Two sloping diagonals brace each end of a multirotor's landing frame. This part ties them together at about half their length. The front one also carries an obstacle radar.

- The diagonals are 22 mm aluminium tube. At this height their axes stand 247 mm to each side of the aircraft's centre line, and they rise inward at 42° to the horizontal in the frame's plane.
- The radar weighs 130 g and sits on two saddles welded on 45 mm to one side of the centre line and 65 mm to the other.
- Landing shock: 5 g.
- Falling bombs pass 48 mm behind the bar's axis, and nothing may reach them.
- 100 a year, welded in place.

The load is small: 130 g at 5 g is about 6 N. What matters is a stiff tie that welds well to the diagonals, so I use their own size, 22 mm with a 2 mm wall, in 6061. Its back face stays 37 mm clear of the bombs.

The ends need care. The bar meets each diagonal at 42°, so a square cut would touch at one edge only. Each end is notched along the diagonal's slope with 0.1 mm of clearance, and the weld can run all round.

Both ends are then sealed, so a 3 mm vent goes into the underside near one end. The saddles weld to plain tube, which lets the front and rear bars be the same piece.

The part in OpenSCAD (millimetres):

```openscad
// Low bar.
//
// It runs along +X from the axis of one diagonal, 247 mm from the aircraft's centre line.
// Z points up the end frame's plane, which leans 11 degrees inward from the vertical, so the vent, plumb underneath, sits 11 degrees round from -Z.

$fn = 96;
eps = 0.01;

STAY_D = 22;
WALL = 2;
WELD_GAP = 0.1;
VENT_D = 3;
VENT_AT = 50;
SKID_X = 488;
SKID_Z = 19;
LEAN = 11;
LOWER_RUNG_Z = 400;
LOW_BAR_Z = 231;
DIAGONAL_X = 55;

diagonal_run = SKID_X - DIAGONAL_X;
diagonal_rise = LOWER_RUNG_Z - SKID_Z;
diagonal_angle = atan(diagonal_run * cos(LEAN) / diagonal_rise);  // from Z, in the end frame's plane
length = 2 * (SKID_X - diagonal_run * (LOW_BAR_Z - SKID_Z) / diagonal_rise);

ear = (STAY_D - WALL) / 2;  // the saw leaves a land on both ears
land = sqrt(pow(STAY_D / 2, 2) - pow(ear, 2));

module tube() {
    rotate([90, 0, 90])
        linear_extrude(length)
            difference() {
                circle(d = STAY_D);
                circle(d = STAY_D - 2 * WALL);
            }
}

// The saw cut and the notch where the bar's end sits on a diagonal.
module notch() {
    rotate([0, diagonal_angle, 0])
        translate([WELD_GAP, 0, 0])
            linear_extrude(200, center = true) {
                circle(d = STAY_D);
                translate([-STAY_D, -STAY_D])
                    square([STAY_D + land, 2 * STAY_D]);
            }
}

module vent() {
    rotate([LEAN, 0, 0])
        translate([VENT_AT, 0, -STAY_D / 2 - eps])
            cylinder(d = VENT_D, h = WALL + 1 + eps);
}

difference() {
    tube();
    notch();
    translate([length, 0, 0])
        mirror([1, 0, 0])
            notch();
    vent();
}
```
